One of two side plates of a robot's upper arm; 150 a year, indoors. x runs from shoulder axis to elbow axis (254, 0), y to the front, z outward from the inner face.
- Bearings: 40 x 52 x 7 at the shoulder, its outer end at z 5.15; 15 x 24 x 5 at the elbow, z 0 to 5.
- 8 mm stop pin, pressed in at (254, 27).
- Spacers inside, M4: (101.6, 28.4), (99.1, -20.5), (159.5, 25.5), (157, -23.4).
- M3 threads: (101, 0), (233, 0), (7.9, 37.6), (83.5, -31.2).
- Covers lie on tangents to circles of 50.8 and 38 about the axes, five M3 each: front from 42, every 30; rear from 66, every 42.
- The fork's cheek stands at z 8.5. Its stop shoe, radii 32.5 to 48.1 and 32° wide, reaches in to z 2.5; its centre travels from 135° to 249°, with a 24° polyurethane pad beyond each end.
- Loads: half of a 990 N chain pull between the axes; 75 N m at the stop.

Everything here lies in one flat outline, so I rout it from 6.35 mm 6061-T6 plate, which leaves 2.15 mm to the cheek. Both bearings go in from the inner face against thin lips, 1.2 mm at the shoulder and 1.35 at the elbow, and are bonded with 0.03 mm of play, because a routed bore is no press fit.

The shoe needs a slot 5 mm deep in the outer face, from 94.6° to 289.4°, which holds both pads as well. It leaves a floor of 1.35 mm, and 6 mm of metal to the bearing's seat. At the stop, 75 N m at 40 mm is 1.9 kN on an end of 16.5 x 5 mm: 23 MPa.

Two windows save about 70 g. Beside them at least 17 mm of plate remains at each edge, and half the chain's pull presses that with 500 / (2 x 17 x 6.35) = 2.3 MPa. The cover threads sit in the middle of the edge, 7 mm deep. The spacer screws are countersunk, to lie flush under the side panel.

The part in FreeCAD (millimetres):

```python
"""Left upper plate. z = 0 is the inner face and the outer face looks down, at z = -6.35: the brief's z is -z here."""

import math
import FreeCAD as App
import Part
from FreeCAD import Vector

LINK = 254  # upper arm and forearm alike: 40 chain pitches
UPPER_ANGLE = 114
TIGHT = 0.02
BOND = 0.03
LEAD_IN = 0.4
PITCH = {2.5: 0.45, 3: 0.5, 4: 0.7, 5: 0.8, 12: 1}
CLEAR = {2.5: 2.9, 3: 3.4, 4: 4.5, 5: 5.5, 8: 9}
RUN_OUT = 3  # pitches of core hole under a blind thread
EDGE_THREAD = 7
SUNK_HEAD = 2.24  # ISO 10642 head, in screw diameters
BEARING_6802 = (15, 24, 5)
BEARING_6808 = (40, 52, 7)
PLATE_T = 6.35
UPPER_R = (50.8, 38)
FRONT_SCREWS = [42 + 30 * k for k in range(5)]
REAR_SCREWS = [66 + 42 * k for k in range(5)]
LINER_SCREWS = [(6, 38), (85, -27)]
UPPER_WINDOWS = [(112, 148, 52), (170, 222, 44)]
WINDOW_R = 8
SHROUD_R = 46.5
UPPER_SPACERS = (100, 158)
SPACER_SCREWS = (13, 62)
PANEL_SCREWS = (101, 233)
STOP_PLAY = 0.3
SHOULDER_SLOT_R, SHOULDER_SLOT_DEPTH, SHOULDER_SLOT_CORNER, SHOULDER_STOP_ANGLE = (32, 48.5), 5, 3.2, 45  # here a shoe on each cheek runs in the slot, and a pad lies in each end of it
SHOE_SWEEP = 32
PAD_SWEEP = 24
SHOULDER_STOP_R = 44.5
ELBOW_PIN = (8, 14)
ELBOW_STOP_R = 27
ELBOW_STOP_ANGLE = 90
UP = Vector(0, 0, 1)
DOWN = Vector(0, 0, -1)


def polar(r, degrees, z=0):
    return Vector(r * math.cos(math.radians(degrees)), r * math.sin(math.radians(degrees)), z)


def hole(spot, way, d, depth):
    return [Part.makeCylinder(d / 2, depth, spot, way)]


def tapped(spot, way, d, depth):
    """A blind thread, with its core hole."""
    return hole(spot, way, d, depth) + hole(spot, way, d - PITCH[d], depth + RUN_OUT * PITCH[d])


def seat(spot, way, d, depth):
    """A bore with its lead-in."""
    return hole(spot, way, d, depth) + [Part.makeCone(d / 2 + LEAD_IN, d / 2, LEAD_IN, spot, way)]


def countersunk(spot, way, d, depth):
    head = Part.makeCone(SUNK_HEAD * d / 2, d / 2, (SUNK_HEAD - 1) * d / 2, spot, way)
    return hole(spot, way, CLEAR[d], depth) + [head]


def taper(radii):
    """Degrees by which a link's edges close in toward its far end."""
    return math.degrees(math.asin((radii[0] - radii[1]) / LINK))


def link_outline(radii):
    near, far = (polar(r, 90 - taper(radii)) for r in radii)
    far = far + Vector(LINK, 0, 0)
    near_low = Vector(near.x, -near.y, 0)
    far_low = Vector(far.x, -far.y, 0)
    edges = [
        Part.LineSegment(near_low, far_low).toShape(),
        Part.Arc(far_low, Vector(LINK + radii[1], 0, 0), far).toShape(),
        Part.LineSegment(far, near).toShape(),
        Part.Arc(near, Vector(-radii[0], 0, 0), near_low).toShape(),
    ]
    return Part.Face(Part.Wire(edges))


def on_edge(radii, side, along=0, z=0, lift=0):
    """A place on a link's inner (1) or outer (-1) edge, and the direction out of it."""
    normal = polar(1, side * (90 - taper(radii)))
    way = polar(1, -side * taper(radii))
    return normal * (radii[0] + lift) + way * along + Vector(0, 0, z), normal


def round_corners(solid, r):
    upright = [e for e in solid.Edges if e.BoundBox.ZLength > 1]
    return solid.makeFillet(r, upright)


def sector(r0, r1, start, end, z=0):
    """Part of a ring."""
    middle = (start + end) / 2
    edges = [
        Part.Arc(polar(r0, start, z), polar(r0, middle, z), polar(r0, end, z)).toShape(),
        Part.LineSegment(polar(r0, end, z), polar(r1, end, z)).toShape(),
        Part.Arc(polar(r1, end, z), polar(r1, middle, z), polar(r1, start, z)).toShape(),
        Part.LineSegment(polar(r1, start, z), polar(r0, start, z)).toShape(),
    ]
    return Part.Face(Part.Wire(edges))


UPPER_SPACER_HOLES = [on_edge(UPPER_R, 1, along, -PLATE_T, SHROUD_R - UPPER_R[0] - depth)[0] for along in UPPER_SPACERS for depth in SPACER_SCREWS]
PANEL_HOLES = [Vector(x, 0, -PLATE_T) for x in PANEL_SCREWS]
LINER_THREADS = [App.Rotation(UP, -taper(UPPER_R)).multVec(Vector(x, y, -PLATE_T)) for x, y in LINER_SCREWS]
PAD_OFF = SHOE_SWEEP / 2 + math.degrees(STOP_PLAY / SHOULDER_STOP_R) + PAD_SWEEP  # from the range's end to the slot's
SHOULDER_SLOT = (90 + SHOULDER_STOP_ANGLE - PAD_OFF, 90 + SHOULDER_STOP_ANGLE + UPPER_ANGLE + PAD_OFF)  # from and to, in degrees
ELBOW_STOP_AT = Vector(LINK, 0, 0) + polar(ELBOW_STOP_R, ELBOW_STOP_ANGLE)
HEAD_SEAT = 5.15  # depth of the left plate's bearing


def upper_edge_holes(z):
    return [on_edge(UPPER_R, side, along, z) for side, row in ((1, FRONT_SCREWS), (-1, REAR_SCREWS)) for along in row]


def window(start, end, width):
    box = Part.makeBox(end - start, width, PLATE_T, Vector(start, -width / 2, -PLATE_T))
    return round_corners(box, WINDOW_R)


def shoulder_slot():
    slot = sector(*SHOULDER_SLOT_R, *SHOULDER_SLOT, z=-PLATE_T).extrude(UP * SHOULDER_SLOT_DEPTH)
    return round_corners(slot, SHOULDER_SLOT_CORNER)


plate = link_outline(UPPER_R).extrude(DOWN * PLATE_T)

cuts = [window(*size) for size in UPPER_WINDOWS]
for spot in UPPER_SPACER_HOLES:
    cuts += countersunk(spot, UP, 4, PLATE_T)
for spot in PANEL_HOLES + LINER_THREADS:
    cuts += hole(spot, UP, 3, PLATE_T)
for spot, normal in upper_edge_holes(-PLATE_T / 2):
    cuts += tapped(spot, normal * -1, 3, EDGE_THREAD)

elbow = Vector(LINK, 0, 0)
cuts += seat(elbow, DOWN, BEARING_6802[1] + BOND, BEARING_6802[2])
cuts += hole(elbow, DOWN, BEARING_6802[1] - 3, PLATE_T)
cuts += hole(ELBOW_STOP_AT, DOWN, ELBOW_PIN[0] - TIGHT, PLATE_T)
cuts.append(shoulder_slot())

shoulder = Vector(0, 0, 0)
cuts += seat(shoulder, DOWN, BEARING_6808[1] + BOND, HEAD_SEAT)
cuts += hole(shoulder, DOWN, BEARING_6808[1] - 3, PLATE_T)

for tool in cuts:
    plate = plate.cut(tool)

result = plate.removeSplitter()
Part.show(result)
```
